- Cover for an open-topped steel box on a vehicle's arch. A flat satellite terminal inside must transmit and receive through it.
- Datum: the underside of the box. Its end walls are 340 mm apart over their outer faces, its sides 330 mm; the side rims are 103 mm high.
- The terminal's top is at 101.5 mm.
- Each end wall has two holes for M4 screws, 157 mm either side of the middle, at 70 mm height.
- Sun, rain, frost and branches; water must run off outside the box.
- The crew takes it off to service the terminal.
- 200 a year, in olive green.

Metal would blind the terminal, so the lid is plastic. ASA stands sunlight and comes coloured right through, so it needs no paint. At 200 a year I avoid a mould: the blank is cut by laser from 2 mm sheet, and its edges are folded hot over a form.

The result is a shallow tray, 344 x 340 mm over all. Its underside sits at 105 mm, which leaves 3.5 mm above the terminal. The flanges are 16 mm deep and overlap the box's rims by 12 mm, so rain drips off outside. The ends fit closely to the end walls; each side has 3 mm of play.

At the four corners of the ends, 16 mm wide ears reach further down to the screws. Their holes are 5.5 mm for M4, since hot folds aren't exact. The flanges stop short of each other at the corners, so that they fold without tearing.

The model, in CadQuery:

```python
"""Housing lid. Plastic, so that the satellite terminal sees through it; lies on its back: z = 0 is its top face, 107 mm above the box's underside, and Z points down into the box."""

import cadquery as cq

HOUSING_L = 340
TROUGH_Y = 165
TROUGH_H = 105
LID_T = 2
LID_LIP = 16
LID_SCREW = (157, 70)
UP = (True, True, False)


def folded(size, height, t, length):
    """Sheet bent up along two sides into a channel along Y, with an inside radius of one thickness."""
    inner = (
        cq.Workplane("XY", origin=(0, 0, t))
        .box(size - 2 * t, length, height, centered=UP)
        .edges("|Y and <Z")
        .fillet(t)
    )
    return (
        cq.Workplane("XY")
        .box(size, length, height, centered=UP)
        .edges("|Y and <Z")
        .fillet(2 * t)
        .cut(inner)
    )


def pan(length, width, height, t):
    """A lid with four flanges, lying on its back; outside sizes."""
    edge = 2 * t + 1
    ends = folded(length, height, t, width - 2 * edge)
    sides = folded(width, height, t, length - 2 * edge).rotate((0, 0, 0), (0, 0, 1), 90)
    return ends.union(sides)


LID_HOLES = [(-LID_SCREW[0], LID_SCREW[1]), LID_SCREW]

length, width, top = HOUSING_L + 2 * LID_T, 2 * (TROUGH_Y + 2 * LID_T + 1), TROUGH_H + LID_T

tabs = (
    cq.Workplane("XY", origin=(0, 0, LID_LIP))
    .rarray(length - LID_T, 2 * LID_SCREW[0], 2, 2)
    .box(LID_T, 2 * (TROUGH_Y - LID_SCREW[0]), top - LID_SCREW[1] + 8 - LID_LIP, centered=UP)
)
holes = (
    cq.Workplane("YZ")
    .pushPoints([(y, top - z) for y, z in LID_HOLES])
    .circle(2.75)
    .extrude(length / 2, both=True)
)

result = pan(length, width, LID_LIP, LID_T).union(tabs).cut(holes)
```
